- Covers the encoder at the rear end of a servo motor and carries the encoder cable's connector.
- Datum: motor axis and the cap's joint face, z rearward, mm.
- Collar it sits on: 47 square, bore 43 with a lead-in, four M3 threads on a 37 square. O-ring of 1.5 cord.
- Inside: encoder 35 diameter, with a board of 35.6 ending at z = 8.2; plug up to z = 16; looped wires up to z = 24.5, within radius 16.
- Connector on top: flange 25 square, resting 22.3 above the axis and centred at z = 17; 14 hole; four M2.5 screws on a 28 circle at 45°, reaching in 3.5. It brings its own O-ring.
- Room: 35 behind the joint.
- IP65, about 90 °C. A fitter must be able to take the cap off by hand.
- 20,000 are made yearly.

Service decides the seal. The O-ring sits in a groove 1.25 deep, so a 1.5 cord is squeezed by 17%, light enough for a hand to pull the cap off. Two notches under the flange take a blade if it sticks.

The cap is die-cast A380, a deep cup that draws straight off its core. The bore is 38 at the mouth and narrows by 2° a side, which still leaves about 0.7 round the board. The cap is 30 high with a 2.5 end wall, clear of the looped wires.

The body is a cross inside the 47 flange: its corners are cut back to free the four M3 heads. The top arm is cast higher as a pad and then milled flat at 22.3 for the connector. There the wall beside the round bore is thick enough for the M2.5 holes to stay blind, so they can't leak.

The part in build123d (millimetres):

```python
"""Encoder cap."""

import math
from functools import cache
from build123d import *

FRAME = 130
CAP_Z = 121
BACK_Z = 151
CAP_L = BACK_Z - CAP_Z
STOCK = 0.5
ROOM_DRAFT = 2
CORE_DRAFT = 2.5
LEAD = 0.5
CAST_R = 1.5
SLIP = 0.04
PITCH = {2: 0.4, 2.5: 0.45, 3: 0.5, 4: 0.7, 5: 0.8, 8: 1.25}
CLEAR = {2: 2.4, 2.5: 2.9, 3: 3.4, 4: 4.5, 5: 5.5}
DRILL_POINT = 140
REGISTER_L = 5.5
GLAND_AT = 1.6
GLAND_W = 2.1
GLAND_DEPTH = 1.15
REGISTER_PLAY = 0.02
CAP_REGISTER, CAP_GLAND_DEPTH = 43, 1.25  # a lighter squeeze, so that a hand pulls the cap off
COVER_WALL = 2.5
COLLAR_W = 47
COLLAR_CORNER = 4
CAP_W, CAP_FLANGE_T, CAP_LOBE, CAP_EDGE, CAP_DOME_R, CAP_DRAFT = 45, 4, 15, 1.5, 320, 1.2
PRY_D, PRY_DEPTH, PRY_Y = 6, 1.2, 10  # two notches for a blade under the cap's flange
CAP_SCREW = 3
CAP_PITCH = 37
CAP_BORE = 38
SIGNAL_Z = 138
SIGNAL_SEAT = 22.3
SIGNAL_SCREW = 2.5
SIGNAL_CIRCLE = 28
SIGNAL_THREAD_L = 4.3
SIGNAL_DRILL_L = 5
SIGNAL_HOLE = 14
SIGNAL_PAD = 23.25
UP = (Align.CENTER, Align.CENTER, Align.MIN)


def tan(degrees):
    return math.tan(math.radians(degrees))


def polar(r, degrees):
    return r * math.cos(math.radians(degrees)), r * math.sin(math.radians(degrees))


def on_circle(diameter, first, count=4):
    return [polar(diameter / 2, first + k * 360 / count) for k in range(count)]


def turned(corners, degrees):
    c, s = polar(1, degrees)
    return [(x * c - y * s, x * s + y * c, *rest) for x, y, *rest in corners]


def four_times(quarter):
    """The corners (x, y, radius) of one quarter, repeated round the axis."""
    return [corner for k in range(4) for corner in turned(quarter, 90 * k)]


def outline(corners):
    """A face through corners (x, y) or (x, y, radius)."""
    with BuildSketch(mode=Mode.PRIVATE) as sketch:
        with BuildLine():
            radii = [c[2] if len(c) > 2 else 0 for c in corners]
            if any(radii):
                FilletPolyline(*[c[:2] for c in corners], radius=radii, close=True)
            else:
                Polyline(*corners, close=True)
        make_face()
    face = sketch.face()
    return face if face.normal_at().Z > 0 else -face


def at_z(z, face):
    return Plane.XY.offset(z) * face


def oblong(x0, x1, y0, y1, r=0.0):
    return [(x0, y0, r), (x1, y0, r), (x1, y1, r), (x0, y1, r)]


def inset(corners, by):
    """The same outline, which runs anticlockwise, drawn in all round."""
    drawn = []
    for before, corner, after in zip(corners[-1:] + corners, corners, corners[1:] + corners[:1]):
        p, r = Vector(corner[:2]), corner[2]
        a, b = (p - Vector(before[:2])).normalized(), (Vector(after[:2]) - p).normalized()
        q = p + Vector(0, 0, 1).cross(a + b) * (by / (1 + a.dot(b)))
        drawn.append((q.X, q.Y, r and r - math.copysign(1, a.cross(b).Z) * by))
    return drawn


def drafted(corners, z0, z1, draft):
    """A prism from z0 that narrows toward z1."""
    return Solid.make_loft([at_z(z, outline(c)).outer_wire() for z, c in ((z0, corners), (z1, inset(corners, abs(z1 - z0) * tan(draft))))], ruled=True)


def section(corners):
    """A half section (radius, z), ready to revolve about Z."""
    return Plane.XZ * outline(corners)


def hole(d, depth, lead=0.0, tapped=0.0):
    """A drilled hole from z = 0 along +Z; if tapped, d is the thread's size over that length."""
    core = d - PITCH[d] if tapped else d
    wall = [(d / 2 + lead, 0), (d / 2, lead)] if lead else [(d / 2, 0)]
    wall += [(d / 2, tapped), (core / 2, tapped)] if tapped else []
    with BuildPart(mode=Mode.PRIVATE) as part:
        revolve(section([(0, 0), *wall, (core / 2, depth), (0, depth + core / 2 / tan(DRILL_POINT / 2))]), Axis.Z)
    return part.part


def downward(x, y, z):
    return Pos(x, y, z) * Rot(180, 0, 0)


def on_top(x, y, z):
    """A place on top of the motor, whose own z points up and whose own y points to the front."""
    return Pos(x, y, z) * Rot(-90, 0, 0)


def register(d, face, way, play=REGISTER_PLAY, gland=GLAND_DEPTH):
    """Half section of a register with its O-ring gland, from the joint face to its end; way is +1 or -1 along z."""
    r, root = (d - play) / 2, d / 2 - gland
    steps = [(r, 0), (r, GLAND_AT), (root, GLAND_AT), (root, GLAND_AT + GLAND_W), (r, GLAND_AT + GLAND_W), (r, REGISTER_L - LEAD), (r - LEAD, REGISTER_L)]
    return [(x, face + way * z) for x, z in steps]


CAP_SCREWS = on_circle(CAP_PITCH * math.sqrt(2), 45)
SIGNAL_SCREWS = on_circle(SIGNAL_CIRCLE, 45)


def dome(top, radius, under=0.0):
    """The ball whose top is a dome at that height, or lies so far under it."""
    with BuildPart(mode=Mode.PRIVATE) as part:
        with Locations((0, 0, top - radius)):
            Sphere(radius - under, rotation=(0, 90, 0))
    return part.part


COLLAR = oblong(-COLLAR_W / 2, COLLAR_W / 2, -COLLAR_W / 2, COLLAR_W / 2, COLLAR_CORNER)
CAP_BODY = four_times([(CAP_W / 2, CAP_LOBE, CAP_EDGE + 0.8), (CAP_LOBE, CAP_LOBE, CAP_PITCH / 2 - CAP_LOBE - 0.5), (CAP_LOBE, CAP_W / 2, CAP_EDGE + 0.8)])
CAP_BODY = [(x, SIGNAL_PAD if y > CAP_LOBE + 1 else y, r) for x, y, r in CAP_BODY]  # the top lobe stands higher, as a pad for the connector
CAP_PROFILE = register(CAP_REGISTER, 0, -1, SLIP, CAP_GLAND_DEPTH)
SIGNAL_AT, PRIES = SIGNAL_Z - CAP_Z, [(side * COLLAR_W / 2, side * PRY_Y) for side in (-1, 1)]


@cache
def cap_casting():
    """Parted at the joint face."""
    ring, end, floor = CAP_REGISTER / 2 + STOCK, -REGISTER_L - STOCK, CAP_L - COVER_WALL
    with BuildPart() as part:
        add(drafted(CAP_BODY, CAP_FLANGE_T, CAP_L + 1, CAP_DRAFT))
        add(dome(CAP_L, CAP_DOME_R), mode=Mode.INTERSECT)
        fillet(part.faces().filter_by(GeomType.SPHERE).edges(), CAP_EDGE - 0.5)
        add(drafted(COLLAR, -STOCK, CAP_FLANGE_T, CORE_DRAFT))
        revolve(section([(0, end), (ring - 0.15, end), (ring + 0.15, 0), (0, 0)]), Axis.Z)
        revolve(section([(0, end), (CAP_BORE / 2, end), (CAP_BORE / 2 - (floor - end) * tan(ROOM_DRAFT), floor, CAST_R), (0, floor)]), Axis.Z, mode=Mode.SUBTRACT)
    return part.part


far = FRAME
with BuildPart() as part:
    add(cap_casting())
    revolve(section([(far, 0), *CAP_PROFILE, (0, -REGISTER_L), (0, -far), (far, -far)]), Axis.Z, mode=Mode.SUBTRACT)
    with Locations(*CAP_SCREWS):
        Cylinder(CLEAR[CAP_SCREW] / 2, CAP_FLANGE_T, align=UP, mode=Mode.SUBTRACT)
    with Locations(*PRIES):
        Cylinder(PRY_D / 2, PRY_DEPTH, align=UP, mode=Mode.SUBTRACT)
    extrude(at_z(CAP_FLANGE_T, outline(oblong(-CAP_LOBE, CAP_LOBE, SIGNAL_SEAT, SIGNAL_PAD + 1))), CAP_L, mode=Mode.SUBTRACT)
    with Locations(on_top(0, SIGNAL_SEAT, SIGNAL_AT)):
        with Locations(downward(0, 0, 0)):
            add(hole(SIGNAL_HOLE, SIGNAL_SEAT - CAP_LOBE, LEAD), mode=Mode.SUBTRACT)
        with Locations(*[downward(x, y, 0) for x, y in SIGNAL_SCREWS]):
            add(hole(SIGNAL_SCREW, SIGNAL_DRILL_L, tapped=SIGNAL_THREAD_L), mode=Mode.SUBTRACT)

result = part.part
```
